- The toothed piece that draws sacks through an overedge sewing head.
- Datum: needle axis and the top of the throat plate; x right, y to the rear, z up. Cloth moves toward +y.
- It sits on a feed bar at z −13, with M3 threads at x −3, y 29 and 40. The bar's front is at y 25.5.
- It works through two slots 7 mm wide, centred on x −10 (y −21 to 55) and x 3.5 (y 19 to 55). The plate is 2.8 mm thick.
- The left side must grip the next sack 10 mm ahead of the needle.
- A looper sweeps underneath, near y 2 to 5, with its top at z −6.3.
- The stroke is up to 15.6 mm, with the teeth level with the plate at mid-height. Above the looper they rise and fall about 2 mm from there.
- The feet press down with 70 N on the bare plate, and with 6 N more for each mm that they are raised, as far forward as y −4.
- 400 a year, in abrasive jute.

Two rows of different length on one base, with a thin finger reaching forward, would take much milling. I make it as an investment casting in O1 tool steel, drill it, harden it against the jute and grind only its seat.

The rows are 6 mm wide, 0.5 mm clear of each slot's sides. The left one runs from y −10 to 45, the right one from y 30 to 45. Teeth at 5 mm pitch and 1.5 mm high have their steep side to the rear, to push the sack that way, and 0.5 mm flats on top so they don't cut it.

Ahead of the bar the left row becomes a finger 2.8 mm deep, which clears the looper by about 2 mm when the teeth are level with the plate. At its lowest the finger is level with the looper's top, and only the timing keeps the two apart, so turn the machine by hand after any change to it. When sack and teeth raise the feet by 5 mm, they press with 70 + 5 × 6 = 100 N. The stroke carries the finger back under them, so all of this can stand on its first tooth, at y −6.5. The finger then bends at 100 × 21.5 / (6 × 2.8² / 6) = 274 MPa, still modest for hardened steel.

Both screws stand between the rows on a 4 mm base, so their heads stay under the plate.

CAD program (FreeCAD, mm):

```python
"""Feed dog. The left row reaches over the looper and ahead of the needle, to draw the bag in.

Here the needle's axis is at x 0, y -27, and the top of the throat plate at z 114.
"""

import FreeCAD as App
import Part
from FreeCAD import Vector

TABLE = 114
FEED_X = -3
TOOTH_PITCH = 5
TOOTH_H = 1.5
DOG_SEAT = 101
DOG_ROWS = [(-10, -37), (3.5, 3)]
DOG_END = 18
ROW_W = 6

DOG_SCREWS = [(0, y) for y in (2, 13)]


def edges_at(shape, *centres):
    return [e for e in shape.Edges if any(e.CenterOfMass.distanceToPoint(c) < 0.001 for c in centres)]


root = TABLE - TOOTH_H
x0, x1 = DOG_ROWS[0][0] - ROW_W / 2, DOG_ROWS[1][0] + ROW_W / 2
dog = Part.makeBox(x1 - x0, DOG_END + 4.5, 4, Vector(x0, -4.5, DOG_SEAT))
for x, y in DOG_SCREWS:
    dog = dog.cut(Part.makeCylinder(3.4 / 2, 6, Vector(FEED_X + x, y, DOG_SEAT - 1)))

rows = []
for x, start in DOG_ROWS:
    teeth = [p for y in range(start, DOG_END, TOOTH_PITCH) for p in [(y, root), (y + TOOTH_PITCH - 1.5, TABLE), (y + TOOTH_PITCH - 1, TABLE)]]
    finger = [(-4.5, root - 5), (-12, root - 2.8), (start + 5, root - 2.8), (start, root - 1.6)] if start < -4.5 else []
    outline = [*teeth, (DOG_END, root), (DOG_END, DOG_SEAT), (max(start, -4.5), DOG_SEAT), *finger]
    points = [Vector(x - ROW_W / 2, y, z) for y, z in outline]
    row = Part.Face(Part.makePolygon(points + points[:1])).extrude(Vector(ROW_W, 0, 0))
    if finger:
        corner, *bends = [Vector(x, y, z) for y, z in finger[:3]]
        row = row.makeFillet(1.5, edges_at(row, corner))
        row = row.makeFillet(6, edges_at(row, *bends))
    rows.append(row)

result = dog.multiFuse(rows).removeSplitter()
Part.show(result)
```
